- It seats a pillow block of the shaft that links the two drive belts of a gantry, out behind the frame.
- Datum: the bearing's centre, seen from above.
- Frame: a flat-topped arm, 140 wide and centred on the bearing, ends 115 mm in front of it. A 12 mm rib under the seat stands 42 mm inboard.
- Pillow block: foot 184 x 54, two M14 bolts 137 apart in line with the belt, shaft 49.2 above the seat. It must slide by 24 mm to tension the belt, pushed by an M8 x 80 screw in a lug 122 in front.
- Pulley: 54 mm in radius, its near flange 31 outboard.
- Belt pull: 2,400 N toward the frame.
- One for each side, 40 a year.

The pulley reaches 4.8 mm below the seat's surface, so the plate must end before it. Its outer edge is at 28, which carries the 54 mm foot and clears the flange by 3. The inner edge, at 60, covers the rib.

It runs 210 forward: the tensioning screw lies above it, and 95 mm rest on the arm for welding. To the rear, 109 supports the foot at the end of its travel.

Two slots, 40 x 16, give the M14 bolts their 24 mm.

The belt tips the block with 2,400 N x 57 mm = 136 N m. Laser-cut 15 mm S235, 72 wide beside a slot, bears 50 MPa even without the rib.

All cuts go straight through, so the same plate turned over serves the other side.

The model, in CadQuery:

```python
"""Cross bearing pad. Stands out past the outrigger; the pillow block slides in its slots."""

import cadquery as cq

SIDES = (-1, 1)
PAD = 15
CLEAR = {5: 5.5, 6: 6.6, 8: 9, 10: 11, 12: 13.5, 14: 16, 16: 17.5, 20: 22, 24: 24.5}
UCP208 = (40, 49.2, 184, 54, 137, 14, 18, 34, 53, (-30.2, 19), 8)
CROSS_TAKE_UP = 24

length, width, spacing, bolt = UCP208[2:6]
x0, x1 = -60, width / 2 + 1
y0, y1 = -210, (length + CROSS_TAKE_UP) / 2 + 5

slots = (
    cq.Workplane("XY")
    .pushPoints([(0, s * spacing / 2) for s in SIDES])
    .slot2D(CROSS_TAKE_UP + CLEAR[bolt], CLEAR[bolt], 90)
    .extrude(PAD)
)

result = (
    cq.Workplane("XY", origin=(x0, y0, 0))
    .box(x1 - x0, y1 - y0, PAD, centered=False)
    .edges("|Z")
    .fillet(5)
    .cut(slots)
)
```
